Floor of the low-voltage wiring duct above a switchgear cell's door. Datum: front top edge of the header, mid-width.

- Header: flat top 50 deep, 5 mm holes 25 back at 140 and 420 either side.
- Neighbouring ducts butt at 500 either side; a 30 mm bundle of wires passes through.
- Flap: shuts from the front, stopping at the front line. Its lock cam grips 2 mm behind that line and reaches down to height 14. Near the ends, flap brackets pass at height 32.
- Two stays stand on the floor, on M5 studs 464.8 either side, 36 and 54 back; each pulls with up to 30 N.
- A screen, 2 mm thick, stands with its rear face 100 back; 5 mm holes at 0 and 450 either side, height 58.
- Wires to the hand drives leave downwards at the left through an M20 gland.

600 a year, indoors.

The tray is a trough: lip in front, floor, wall at the back. It comes from 2 mm galvanised sheet, punched, with two folds, and is 1,000 long so that the ducts of a row join up.

The front lip is both the flap's stop and the cam's catch. At 26 mm high it gives the cam 12 mm of lap and stays below the passing brackets. The back wall rises to 75, enough to hold the screen's three rivets at 58.

The floor is 102 deep and overhangs the header. That leaves room behind the stays for the wires, where four 5 mm holes at 80 back take push-in cable ties. The gland's 20.4 mm hole is on the same line, 390 left, clear of the header's top.

The stays get clinch studs from below. Their heads must not lift the tray, and they sit clear of the rivets to the header.

The model, in CadQuery:

```python
"""Duct tray."""

import cadquery as cq

WIDTH = 1000
HALF = WIDTH / 2
T = 2
BEND_R = 2
RIVET_HOLE = 5
M5_STUD = 5
SIDES = (-1, 1)
POST_D = 50
DUCT_D = 100
TRAY_LIP = 26
TRAY_BACK = 75
TRAY_RIVETS = [(x, POST_D / 2) for x in (-420, -140, 140, 420)]
SCREEN_RIVET_X, SCREEN_RIVET_Z = (-450, 0, 450), 58
WIRE_Y, WIRE_TIE_X = 80, (-440, -150, 150, 440)  # holes for push-in cable ties, which keep the wires behind the stays
GLAND_HOLE, GLAND_X = 20.4, -390  # gland M20 for the wires to the drives
BRACKET_HOLE_X = 14
BRACKET_PITCH = 18
NYLON_T = 1.6
FRICTION_T = 2
LAYERS = (0, T + NYLON_T, 2 * T + NYLON_T + FRICTION_T, 3 * T + 2 * NYLON_T + FRICTION_T)
STAY_X = 490
STAY_Y = 45
STAY_FOOT_X = STAY_X - LAYERS[3]
TRAY_STUDS = [(s * (STAY_FOOT_X - BRACKET_HOLE_X), STAY_Y + k * BRACKET_PITCH / 2) for s in SIDES for k in SIDES]

OUTER_Y = DUCT_D + T
OUTER_R = BEND_R + T

# Section of the folded sheet, T thick with inside radius BEND_R
tray = (
    cq.Workplane("YZ")
    .moveTo(0, TRAY_LIP)
    .lineTo(0, OUTER_R)
    .tangentArcPoint((OUTER_R, 0), relative=False)
    .lineTo(OUTER_Y - OUTER_R, 0)
    .tangentArcPoint((OUTER_Y, OUTER_R), relative=False)
    .lineTo(OUTER_Y, TRAY_BACK)
    .lineTo(DUCT_D, TRAY_BACK)
    .lineTo(DUCT_D, OUTER_R)
    .tangentArcPoint((OUTER_Y - OUTER_R, T), relative=False)
    .lineTo(OUTER_R, T)
    .tangentArcPoint((T, OUTER_R), relative=False)
    .lineTo(T, TRAY_LIP)
    .close()
    .extrude(HALF, both=True)
)

# Holes through the floor
tray = (
    tray.copyWorkplane(cq.Workplane("XY"))
    .pushPoints(TRAY_RIVETS)
    .circle(RIVET_HOLE / 2)
    .cutThruAll()
    .copyWorkplane(cq.Workplane("XY"))
    .pushPoints(TRAY_STUDS)
    .circle(M5_STUD / 2)
    .cutThruAll()
    .copyWorkplane(cq.Workplane("XY"))
    .pushPoints([(x, WIRE_Y) for x in WIRE_TIE_X])
    .circle(RIVET_HOLE / 2)
    .cutThruAll()
    .copyWorkplane(cq.Workplane("XY"))
    .pushPoints([(GLAND_X, WIRE_Y)])
    .circle(GLAND_HOLE / 2)
    .cutThruAll()
)

# Holes through the back, above the lip
tray = (
    tray.copyWorkplane(cq.Workplane("XZ"))
    .pushPoints([(x, SCREEN_RIVET_Z) for x in SCREEN_RIVET_X])
    .circle(RIVET_HOLE / 2)
    .cutThruAll()
)

result = tray
```
